Piston for a disposable 5 mL syringe tip, used once. Measure from the underside of the barrel's flange.
- **Barrel:** polypropylene, 11.28 mm bore without draft, floor at −64.8 mm. Below that the nozzle passage starts 4.5 mm wide and narrows slowly. At the top the bore flares from 0 and opens into a cup in the flange, 21.1 mm wide from +1.2 to +4 mm.
- **Pipette jaws (fixed pattern):** they grip a head 7 mm across that ends at +16.5 mm, with two grooves centred at +8.4 and +12.2 mm and a 5.1 mm neck. Pushing is done on the head's top.

Stroke 50 mm; up to 25 N pushing, which is 2.5 bar in the liquid. It must seal against water and ethanol at 4 to 40 °C, yet run at only a few newtons, and leave little liquid behind. 15,000 ship with handles each year, and far more as refills.

HDPE is soft enough to seal against polypropylene without a separate ring, so the piston is one cheap moulding. The seal is a hollow skirt 3 mm high, 11.36 mm across, or 0.08 mm over the bore. It opens toward the liquid, so the 2.5 bar presses it outward. I estimate 2.5 N of friction running and 3.5 N at the start; both must be tested. The lip lies in one mould slide, so no parting line crosses it.

A nose reaches 12 mm into the nozzle passage and fills about a quarter of its volume, which leaves less liquid behind.

The rod is a cross of ribs about 1.6 mm thick, stiff both ways: 25 N on about 32 mm² is 0.8 MPa. A guide disc near the top, 0.1 mm a side clear of the bore, keeps the rod straight when pushed home. Head and grooves follow the fixed pattern. One rib runs higher to carry the gate.

CAD program (OpenSCAD, mm):

```openscad
// Tip piston, drawn pushed home, with Z upward.
// The underside of the barrel's flange is at LEDGE_Z, 4.5 mm above the origin.

$fn = 96;

PLAY = 0.15;
LEDGE_Z = 4.5;
BORE_D = 11.28;
BARREL_END = -61.5;
TIP_WALL = 1.2;
PISTON_D = 7;
PISTON_TOP = 21;
PISTON_END_R = 2.7;
PISTON_GROOVES = [12.9, 16.7];
PISTON_NECK = 5.1;
LIP_D = BORE_D + 0.08;
LIP_T = 0.8;
LIP_H = 3;
LIP_CREST = 0.5;
ROD_RIB_T = 1.6;
PISTON_GATE_Z = 6.5;

BARREL_FLOOR = BARREL_END + TIP_WALL;

r = PISTON_D / 2;
lip = LIP_D / 2;
guide = BORE_D / 2 - 0.1;
rib = BORE_D / 2 - 0.2;
base = BARREL_FLOOR;
grooves = [
    for (z = PISTON_GROOVES) each [
        [r, z - 0.9],
        [PISTON_NECK / 2, z - 0.55],
        [PISTON_NECK / 2, z + 0.75],
        [r, z + 0.9]
    ]
];

// A solid of revolution about Z from [radius, z] points.
module turned(points) {
    rotate_extrude() polygon(points);
}

module piston() {
    // Nose and hollow sealing lip
    turned([
        [0, base - 12],
        [0.6, base - 12],
        [1.3, base - 11],
        [2, base],
        [guide - LIP_T - 1, base],
        [guide - LIP_T - 0.9, base + LIP_H],
        [guide - LIP_T, base + LIP_H],
        [lip - LIP_T - 0.05, base],
        [lip - 0.15, base],
        [lip, base + LIP_CREST - 0.2],
        [lip, base + LIP_CREST],
        [guide, base + 1.5],
        [guide, base + LIP_H + 0.9],
        [0, base + LIP_H + 1]
    ]);

    // Guide disc and ringed head
    turned([
        [0, LEDGE_Z - 2],
        [guide, LEDGE_Z - 1.8],
        [guide, LEDGE_Z - 0.2],
        [r, LEDGE_Z],
        each grooves,
        [r, PISTON_TOP - 0.8],
        [PISTON_END_R, PISTON_TOP],
        [1.5, PISTON_TOP],
        [1.35, LEDGE_Z + 1],
        [0, LEDGE_Z + 1]
    ]);

    // Rod of crossed ribs
    translate([0, 0, base + LIP_H + 0.5])
        linear_extrude(LEDGE_Z - base - LIP_H - 1.5) {
            polygon([[-rib, -0.7], [0, -0.85], [rib, -0.7], [rib, 0.7], [0, 0.85], [-rib, 0.7]]);
            square([ROD_RIB_T, 2 * rib], center = true);
        }

    // One rib runs on into the flange's cup and takes the gate, clear of the bore
    translate([-ROD_RIB_T / 2, PISTON_END_R, LEDGE_Z - 1])
        cube([ROD_RIB_T, rib - PLAY - PISTON_END_R, PISTON_GATE_Z + ROD_RIB_T / 2 - LEDGE_Z + 1]);
}

union() piston();
```
